Each rotor of a toy quadcopter turns at up to 9,400 rpm on a shaft that also has to hold it down against 0.42 N of lift. The shaft goes in from below through two bushes with 1.54 mm bores and 4.0 mm flanges, whose outer faces lie 9.15 mm apart, and is pressed to the floor of a plastic gear's blind bore, 1.42 mm across and 4.0 mm deep, which begins just above the upper flange; 0.35 mm of end play must remain. Stall torque is 9.0 mN m, and if a blade is lost at full speed the other pulls sideways with about 10.5 N, 11.25 mm above the upper flange. Yearly need: 800,000.

The lost blade sets the material. It bends the shaft by 10.5 x 11.25 = 118 N mm at the upper bush, and a 1.5 mm section (0.331 mm³) then sees about 357 MPa. That is near the yield of soft stainless steel, so the shaft is type 420, hardened.

A head, 2.6 mm across and 0.6 mm high, bears on the lower bush's flange and holds the rotor down. Cold heading forms it from wire with no waste. The length under the head follows from the stack: 9.15 + 0.35 + 4.0 = 13.5 mm.

The end that enters the gear is knurled to carry the torque. Its crests are ground to the same 1.5 mm as the rest, because they must pass through both bushes first. The tip is chamfered to start the press.

The model, in build123d:

```python
"""Rotor shaft. The knurl under the main gear is drawn smooth, at its crests."""

from build123d import *

SHAFT_D = 1.5
SHAFT_L = 13.5
SHAFT_HEAD_D = 2.6
SHAFT_HEAD_H = 0.6


def shaft_profile():
    """(r, z) from the head's face round to the tip; the head bears on z = 0."""
    r, head = SHAFT_D / 2, SHAFT_HEAD_D / 2
    return [(0, -SHAFT_HEAD_H), (head - 0.2, -SHAFT_HEAD_H), (head, -SHAFT_HEAD_H + 0.2), (head, 0), (r, 0), (r, SHAFT_L - 0.3), (r - 0.15, SHAFT_L), (0, SHAFT_L)]


with BuildPart() as shaft:
    with BuildSketch(Plane.XZ):
        Polygon(*shaft_profile(), align=None)
    revolve(axis=Axis.Z)

result = shaft.part
```
